This pinion drives the first wheel of a robot axis, in gear oil, at up to 4,500 rpm both ways and 9 N m peak.

Tooth data: 15 teeth, normal module 1.5, pressure angle 20°, right-hand helix 20°, profile shift 0.1. Measured ahead of the motor's mounting face, the wheel's teeth lie at 25 to 40 mm and nothing may pass 48 mm.

The shaft's seat is 10.02 mm across and ends at 38 mm. At 19 mm it meets a 16 mm shoulder with a 1 mm radius at its foot. A 3 x 3 x 12 key lies from 23 to 35 mm and stands 1.2 mm proud. The shaft's end has an M4 thread, for a countersunk screw and a washer 14 mm across and 3 mm thick. A press will bear on the pinion's front face, so screw and washer must lie below it. 3,000 a year.

Hard flanks on a tough core suit fast running with reversing load, so it is 16MnCr5, hobbed and then case-hardened, with the bore ground afterwards.

The teeth are 18.5 mm wide, from 23.5 to 42 mm, and overlap the wheel at both ends. Behind them a collar of 18 mm reaches the shoulder. It is smaller than the 20.5 mm root circle, so the hob runs out freely.

The 10 mm bore is a press fit with 0.02 mm of interference on the shaft, and the keyway backs it up. The keyway is 1.4 mm deep, which leaves 3.7 mm of metal under the tooth roots. A 1.2 mm chamfer at the bore's rear clears the shaft's radius, so the collar seats on the shoulder.

In front, a recess 15 mm wide and 3.5 mm deep takes the washer and leaves it 0.5 mm below the face.

The model, in FreeCAD:

```python
"""Pinion; z = 0 is its front face, 42 mm ahead of the motor's mounting face, and Z points back to the motor."""

import math
import FreeCAD as App
import Part
from FreeCAD import Vector

LEAD_IN = 0.5
MODULE, PINION_TEETH, HELIX, SHIFT, PRESSURE_ANGLE, BACKLASH = 1.5, 15, 20, 0.1, 20, 0.06
PITCH_D = MODULE * PINION_TEETH / math.cos(math.radians(HELIX))
TIP_D = PITCH_D + 2 * MODULE * (1 + SHIFT)
ROOT_D = TIP_D - 4.5 * MODULE
PINION_FACE = 18.5
PINION_L = 23
COLLAR_D = 18
PINION_BORE, PINION_RECESS_D, PINION_RECESS = 10, 15, 3.5
PINION_MOUTH = 1.2
PINION_KEY = (3, 3, 12)
PINION_KEYWAY = (1.8, 1.4)


def tan(degrees):
    return math.tan(math.radians(degrees))


def polar(r, angle):
    return Vector(r * math.cos(math.radians(angle)), r * math.sin(math.radians(angle)), 0)


def spline(points):
    curve = Part.BSplineCurve()
    curve.interpolate(points)
    return curve.toShape()


def section(points):
    """A half section through the axis, from (radius, z) corners."""
    corners = [Vector(r, 0, z) for r, z in points]
    return Part.Face(Part.makePolygon(corners + corners[:1]))


def pinion_outline():
    """The teeth in the transverse plane, with involute flanks."""
    helix = math.radians(HELIX)
    angle = math.atan(tan(PRESSURE_ANGLE) / math.cos(helix))
    base = PITCH_D / 2 * math.cos(angle)
    half = (MODULE * (math.pi / 2 + 2 * SHIFT * tan(PRESSURE_ANGLE)) / math.cos(helix) - BACKLASH) / PITCH_D + math.tan(angle) - angle
    radii = [base + (TIP_D / 2 - base) * k / 4 for k in range(5)]
    flank = [(r, math.degrees(half - math.tan(a) + a)) for r in radii for a in [math.acos(base / r)]]
    pitch = 360 / PINION_TEETH
    edges = []
    for at in [k * pitch for k in range(PINION_TEETH)]:
        edges.append(spline([polar(r, at - a) for r, a in flank]))
        edges.append(Part.Arc(polar(TIP_D / 2, at - flank[-1][1]), polar(TIP_D / 2, at), polar(TIP_D / 2, at + flank[-1][1])).toShape())
        edges.append(spline([polar(r, at + a) for r, a in flank[::-1]]))
        left, right = at + flank[0][1], at + pitch - flank[0][1]
        edges += Part.makePolygon([polar(base, left), polar(ROOT_D / 2, left), polar(ROOT_D / 2, right), polar(base, right)]).Edges
    return Part.Wire(edges)


def twisted(outline, height, angle):
    """The outline extruded along Z while it turns by the angle."""
    spine = Part.Wire(Part.makeLine(Vector(0, 0, 0), Vector(0, 0, height)))
    helix = Part.makeHelix(360 / angle * height, height, 1)
    pipe = Part.BRepOffsetAPI.MakePipeShell(spine)
    pipe.setAuxiliarySpine(helix, True, 0)
    pipe.add(outline)
    pipe.build()
    pipe.makeSolid()
    return pipe.shape()


PINION_INSIDE = [(PINION_RECESS_D / 2, 0), (PINION_RECESS_D / 2, PINION_RECESS), (PINION_BORE / 2, PINION_RECESS),
                 (PINION_BORE / 2, PINION_L - PINION_MOUTH), (PINION_BORE / 2 + PINION_MOUTH, PINION_L)]
PINION_COLLAR = [(COLLAR_D / 2 - LEAD_IN, PINION_L), (COLLAR_D / 2, PINION_L - LEAD_IN), (COLLAR_D / 2, PINION_FACE)]

twist = math.degrees(2 * PINION_FACE * tan(HELIX) / PITCH_D)
teeth = twisted(pinion_outline(), PINION_FACE, twist)
collar = section([(0, PINION_FACE), (0, PINION_L), *PINION_COLLAR]).revolve(Vector(0, 0, 0), Vector(0, 0, 1), 360)
inside = section([(0, 0), *PINION_INSIDE, (0, PINION_L)]).revolve(Vector(0, 0, 0), Vector(0, 0, 1), 360)
keyway = Part.makeBox(PINION_BORE / 2 + PINION_KEYWAY[1], PINION_KEY[0], PINION_L, Vector(0, -PINION_KEY[0] / 2, 0))

result = teeth.fuse(collar).cut(inside).cut(keyway)
Part.show(result)
```
